The engine cowl of a small survey aircraft has to come off often. Please design what it fastens to, at the seam between cowl and pod. The body's surface is given; at the seam it is 226 mm wide and 331 mm high, and curved both ways.

Stations are from the seam, heights from the thrust line.
- Pod shells behind the seam and the cowl's rim in front are both 1.5 mm thick.
- The cowl slides on from the front and has six M3 screws, three a side, 9 mm ahead of the seam at heights −56, 66 and 222 mm.
- A 6 mm plywood firewall sits inside, 1 to 7 mm behind the seam.
- A petrol filler with an M12 neck and a 16 mm flange sits on the left, 17 mm ahead, at height 124 mm. It stays when the cowl comes off.

At launch the cowl pushes aft with about 45 N. Expect petrol and vibration. 30 a year.

A band that follows a doubly curved body, with six bosses and a cup, would need a complicated mould. At 30 a year I sinter it in PA12.

The band is 1.5 mm thick and lies 0.12 mm inside the shells. It reaches 11 mm back under the shells, where it is glued, and 18 mm forward as a lip that locates the cowl. The firewall is glued inside it, which stiffens it.

Forty-five newtons over six screws is under 8 N each, so the bosses are sized by their inserts. They are 8 mm across with a 3.95 mm hole for a heat-set M3 insert 6 mm long, which leaves 2 mm of wall. Metal threads last through repeated removal.

The filler sits in a cup whose 2.5 mm floor lies 4.5 mm under the skin. The cup's rim stops below the band's outer face, so the cowl slides over it and the hoses stay joined.

The part in CadQuery (millimetres):

```python
"""Cowl ring. It carries the filler in a cup, sunk so far that the cowl slides over it.

X runs to the left, Y aft with the seam at 225, and Z up from the thrust line.
"""

import math
import cadquery as cq

BOND = 0.12  # glue line
POD = [  # station, keel, widest line, top, half width of the belly, half width of the hump, fullness of the hump
    (4, -57, 0, 62, 54, 54, 2), (14, -61, 3, 90, 60, 56, 2.1), (30, -66, 7, 118, 67, 58, 2.3), (55, -71, 13, 145, 78, 61, 2.6),
    (90, -76, 21, 172, 89, 64, 2.9), (140, -81, 30, 203, 101, 69, 3.4), (225, -87, 38, 244, 113, 76, 4.2), (300, -91, 40, 270, 119, 80, 5.2),
    (370, -92, 40, 288, 122, 82, 6), (500, -85, 44, 298, 122, 83, 7), (620, -76, 48, 298, 117, 80, 7), (720, -67, 48, 298, 110, 73, 6),
    (770, -63, 48, 298, 106, 59, 5), (795, -60, 48, 282, 103, 46, 4), (815, -58, 48, 200, 101, 52, 2.8), (835, -56, 48, 148, 99, 86, 2.1),
    (885, -50, 47, 132, 92, 92, 2), (950, -39, 45, 121, 82, 82, 2), (1030, -24, 44, 108, 68, 68, 2), (1120, -2, 44, 88, 47, 47, 2),
    (1185, 19, 44, 68, 25, 25, 2), (1214, 32, 44, 56, 12, 12, 2), (1222, 39, 44, 49, 5, 5, 2)]
WAIST = 85  # height over which the belly runs into the hump
POD_DRAFT = 0.06  # slope at keel and spine, for the pod shells' mould
POD_WALL, LIP_WALL = 1.5, 1.5
UNDER_SKIN = POD_WALL + BOND
UNDER_LIP = UNDER_SKIN + LIP_WALL
COWL_SEAM = 225
POD_MIDDLE = (180, 1000)
RING_LAP, RING_BOND = 18, 11  # the ring's lip under the cowl, and its glued part under the shells
COWL_SCREWS = [(216, -56), (216, 66), (216, 222)]
COVER_SCREW_D = 3
SPOT_FACE = 0.3
SCREW_BOSS = 8
INSERT_TOP = 1.6
INSERT_L = 6
FILLER_AT = (208, 124)
BUSH_THREAD = 12
SIDES = (-1, 1)  # right, left


def sin(degrees):
    return math.sin(math.radians(degrees))


def cos(degrees):
    return math.cos(math.radians(degrees))


def rod(seat, z0, z1, d):
    """A cylinder on the axis of a seat, between two heights over it."""
    return cq.Workplane(seat).workplane(offset=z0).circle(d / 2).extrude(z1 - z0)


def last_below(values, s):
    """The index of the last of the rising values that is not over s."""
    return sum(v <= s for v in values) - 1


def blend(rows, s):
    """The row at s, on curves that pass through the given rows and never overshoot them."""
    k = min(max(last_below([r[0] for r in rows], s), 0), len(rows) - 2)
    rate = lambda i: [(b - a) / (rows[i + 1][0] - rows[i][0]) for a, b in zip(rows[i], rows[i + 1])]
    slope = lambda i: [2 * p * q / (p + q) if p * q > 0 else 0 for p, q in zip(rate(max(i - 1, 0)), rate(min(i, len(rows) - 2)))]
    h = rows[k + 1][0] - rows[k][0]
    t = (s - rows[k][0]) / h
    return [(1 + 2 * t) * (1 - t) ** 2 * a + t * (1 - t) ** 2 * h * p + t * t * (3 - 2 * t) * b + t * t * (t - 1) * h * q
            for a, b, p, q in zip(rows[k], rows[k + 1], slope(k), slope(k + 1))]


def evenly(path, a, b, count):
    """count + 1 values from a to b that part a path into equal lengths."""
    fine = [a + (b - a) * k / 240 for k in range(241)]
    points = [path(v) for v in fine]
    run = [0]
    for p, q in zip(points, points[1:]):
        run.append(run[-1] + math.dist(p, q))
    values = [a]
    for k in range(1, count):
        s = run[-1] * k / count
        i = last_below(run, s)
        values.append(fine[i] + (fine[i + 1] - fine[i]) * (s - run[i]) / (run[i + 1] - run[i]))
    return [*values, b]


def pod_row(y):
    return blend(POD, y)


def pod_point(y, t):
    """(half width, height) of the skin at station y; t runs from -90 at the keel to 90 at the spine."""
    _, keel, mid, top, belly, hump, full = pod_row(y)
    if t < 0:
        x = belly * cos(t)
        return x, mid + (mid - keel - POD_DRAFT * x) * sin(t)
    z = (top - mid) * sin(t)
    x = math.sqrt(max(1 - sin(t) ** full, 0)) * (hump + (belly - hump) * math.exp(-(z / WAIST) ** 2))
    return x, mid + z - POD_DRAFT * x * sin(t)


def pod_normal(y, t):
    (x0, z0), (x1, z1) = pod_point(y, max(t - 0.2, -90)), pod_point(y, min(t + 0.2, 90))
    (u0, w0), (u1, w1) = pod_point(y - 0.5, t), pod_point(y + 0.5, t)
    return cq.Vector(u1 - u0, 1, w1 - w0).cross(cq.Vector(x1 - x0, 0, z1 - z0)).normalized()


def pod_inside(y, t, depth):
    """The point of station y that lies depth under the skin."""
    (x, z), n = pod_point(y, t), pod_normal(y, t)
    step = depth / (n.x ** 2 + n.z ** 2)
    return cq.Vector(0 if abs(t) == 90 else x - n.x * step, y, z - n.z * step)


def pod_angle(y, z, depth=0.0):
    low, high = -90, 90
    for _ in range(24):
        t = (low + high) / 2
        low, high = (t, high) if pod_inside(y, t, depth).z < z else (low, t)
    return t


def pod_spot(y, z, side, depth=0.0):
    """The plane at a station and height, depth under the skin, with its Z pointing out."""
    t = pod_angle(y, z)
    n = pod_normal(y, t)
    out = cq.Vector(side * n.x, n.y, n.z)
    at = cq.Vector(side * pod_point(y, t)[0], y, z) - out * depth
    return cq.Plane(at, out.cross(cq.Vector(0, 1, 0)), out)


def pod_rib(y, depth):
    """The left half of a section, from keel to spine."""
    points = [pod_inside(y, t, depth) for t in evenly(lambda t: pod_point(y, t), -90, 90, 20)]
    step = (points[1] - points[0]).Length
    ways = [cq.Vector(way, 0, POD_DRAFT).normalized() * step for way in (1, -1)]
    return cq.Edge.makeSpline(points, tangents=ways, parameters=list(range(21)), scale=False)


def pod_section(y, depth):
    half = pod_rib(y, depth)
    return cq.Wire.assembleEdges([half, half.mirror("YZ")])


def pod_stations(y0, y1):
    spine = lambda y: (y, pod_row(y)[3], 2 * pod_row(y)[4])
    return evenly(spine, y0, y1, max(round(math.dist(spine(y0), spine(y1)) / 16), 4))


def pod(y0, y1, depth=0.0):
    """All of the pod between two stations that lies deeper than depth under the skin."""
    return cq.Workplane(obj=cq.Solid.makeLoft([pod_section(y, depth) for y in pod_stations(y0, y1)]))


def pod_layer(region, outer, inner):
    """What lies in a region of the pod's middle, between two depths under the skin."""
    return pod(*POD_MIDDLE, outer).intersect(region).cut(pod(*POD_MIDDLE, inner))


def between(y0, y1):
    return cq.Workplane(origin=(-200, y0, -200)).box(400, y1 - y0, 600, centered=False)


def screw_seats(spots):
    return [pod_spot(y, z, side, SPOT_FACE) for y, z in spots for side in SIDES]


def add_bosses(body, spots, depth=INSERT_TOP + INSERT_L + 1, bore=COVER_SCREW_D + 0.95):
    """Bosses for the inserts of the cowl's screws, from the middle of the lip inwards."""
    seats = screw_seats(spots)
    for seat in seats:
        body = body.union(rod(seat, -depth, -UNDER_SKIN - 0.5, SCREW_BOSS))
    for seat in seats:
        body = body.cut(rod(seat, -depth - 1, 1, bore))
    return body


FILLER_SEAT, FILLER_GRIP = pod_spot(*FILLER_AT, 1, 4.5), 2.5

ring = pod_layer(between(COWL_SEAM - RING_LAP, COWL_SEAM + RING_BOND), UNDER_SKIN, UNDER_LIP)
ring = ring.union(pod(*POD_MIDDLE, UNDER_SKIN + 0.3).intersect(rod(FILLER_SEAT, -FILLER_GRIP, 9, 21)))
for z, d in ((0, 17), (-5, BUSH_THREAD + 0.3)):
    ring = ring.cut(rod(FILLER_SEAT, z, 9, d))
ring = add_bosses(ring, COWL_SCREWS)

result = ring
```
